A soil loosener is clamped to a toolbar by a head with two upright cheeks. Between the cheeks turn the ends of two links. The cheeks need a cross member that keeps them parallel and stops them from racking.

Datum: lower rear edge of the toolbar; y forward, z up.
- Cheeks: inner faces 73.5 mm apart, behind the bar from y = -70 to -3 and z = -108 to 105; under the bar they reach on to y = 134
- Clamp block, welded between the cheeks under the bar: 15 mm thick, lying flat, y = 25 to 75, middle at z = -20
- Toolbar's rear face: y = 0, z = 0 to 100; the rail under it stands out to y = -15, z = -8 to 0
- Link ends turn about (-38, 83) and (-38, -62) and sweep a radius of 24 mm
- Side push on the tool: 500 N, 0.6 m below the head and 0.65 m behind it
- Soil, stones and rain
- 10 pieces a year

Between the links' sweep and the toolbar only 14 mm is free, so the cross member has to be a thin upright plate. A rectangle of 6 mm S355, laser cut, does it. It stands 3 mm clear of the bar and 5 mm clear of the links.

Its width is exactly the 73.5 mm between the cheeks. Clamped between them for welding, it sets their distance at their front edges. Its 6 mm edge can't keep them parallel at the pivots, 32 mm further back, where the welds pull them together. So a 73.5 mm spacer is bolted in at each pivot until the welded head is cold.

The side push gives 500 × 0.6 = 300 N·m. The cheeks' middles are 81.5 mm apart and take it as a pair of 3.7 kN forces, which the plate carries in shear. At 83 mm tall that is 3,700/(83 × 6) = 7.4 MPa. The pair also bends the plate in its own plane, with half of the 300 N·m at each cheek: 150,000/(6 × 83²/6) = 22 MPa, little for a steel that yields at 355 MPa. The height covers most of the bar's rear face and leaves long welds on both cheeks. The head is powder coated as a whole.

The push also twists the head about its upright axis, with 500 × 0.65 = 325 N·m. The plate is weak that way: half of it at each cheek would give 162,500/(83 × 6²/6) = 326 MPa, close to yield. The clamp block, 50 mm deep in that direction, is far stiffer and takes this load at 162,500/(15 × 50²/6) = 26 MPa. The head must not be used without it.

The model, in build123d:

```python
"""Loosener web, drawn flat about its own middle: x runs across the head, y up and z to the rear.

On the head its middle lies at y = -6, z = 56.5 from the toolbar's lower rear edge.
"""

from collections import namedtuple
from build123d import *

Unit = namedtuple("Unit", "name head_top spread link post_pivot beam strap down up")
LOOSENER = Unit("Loosener", 83, 145, 155, 659, 215, 185, 32, 25)
LINK_W = 70
HEAD_WEB_T = 6
HEAD_GAP = LINK_W + 3.5
CUT = Mode.SUBTRACT


def holes(points, d, plane=Plane.XY, reach=30):
    """Holes at points of a plane, reach deep to both sides of it."""
    with BuildSketch(plane) as sketch:
        with Locations(*points):
            Circle(d / 2)
    extrude(sketch.sketch, reach, both=True, mode=CUT)


def pad(w, h, low, high, points=((0, 0),), r=0, plane=Plane.XY, mode=Mode.ADD):
    with BuildSketch(plane.offset(low)) as sketch:
        with Locations(*points):
            RectangleRounded(w, h, r) if r else Rectangle(w, h)
    extrude(sketch.sketch, high - low, mode=mode)


length = HEAD_GAP
width = LOOSENER.head_top
t = HEAD_WEB_T
points = ()
d = 0

with BuildPart() as plate:
    pad(length, width, -t / 2, t / 2)
    if points:
        holes(points, d)

result = plate.part
```
